A belt pulley on a hollow shaft needs a removable side guide, so that the endless belt can be slipped on first. The pulley turns at up to 2,700 rpm in a robot's elbow. It has 36 teeth of 5 mm pitch and is 56.2 mm across their tips; the belt's back stands 1.7 mm above them. The shaft's bore is 29 mm, and a cable tube of 26 mm runs through it. Four M3 cap screws on a 34.5 mm circle fix the pulley to the shaft and can hold this piece too. A fixed plate stands 8 mm beyond the pulley's end face. The room is closed and dry. One is used in each robot, 300 a year.

The guide only has to turn back a wandering belt, so a flat disc of 2 mm mild steel will do, cut by laser and zinc plated. With 3 mm screw heads on top it takes 5 of the 8 mm up to the fixed plate.

Its diameter is 63 mm. The belt's back runs at 56.2 + 2 × 1.7 = 59.6 mm, so the disc stands 1.7 mm above it all round. The 29 mm hole matches the shaft's bore and leaves 1.5 mm round the cable tube.

Four 3.4 mm holes take the pulley's own screws, so the disc needs no fastening of its own. The 5.5 mm heads reach in just to the edge of the bore and don't narrow the way for the tube.

CAD program (FreeCAD, mm):

```python
"""Roll pulley flange."""

import math
import FreeCAD as App
import Part
from FreeCAD import Vector

CLEARANCE = {3: 3.4, 4: 4.5, 5: 5.5, 6: 6.6, 8: 9, 10: 11}


def polar(radius, angle):
    return radius * math.cos(math.radians(angle)), radius * math.sin(math.radians(angle))


def ring(count, circle, start=None):
    """Even spots on a bolt circle, half a pitch off the x axis unless start is given."""
    start = 180 / count if start is None else start
    return [polar(circle / 2, start + 360 * k / count) for k in range(count)]


BELT_PITCH = 5
PITCH_LINE = 0.57
ROLL_TEETH = 36
RIM_H = 3.5
WASHER_T = 2
ROLL_BORE = 29
ROLL_PULLEY_SPOTS = ring(4, 34.5)


def pulley_radius(teeth):
    return teeth * BELT_PITCH / (2 * math.pi) - PITCH_LINE


def disc(d):
    return Part.makeCylinder(d / 2, WASHER_T)


holes = [(ROLL_BORE, [(0, 0)]), (CLEARANCE[3], ROLL_PULLEY_SPOTS)]  # (diameter, spots)

piece = disc(round(2 * (pulley_radius(ROLL_TEETH) + RIM_H)))
for d, spots in holes:
    for u, v in spots:
        piece = piece.cut(Part.makeCylinder(d / 2, WASHER_T + 2, Vector(u, v, -1)))

result = piece
Part.show(result)
```
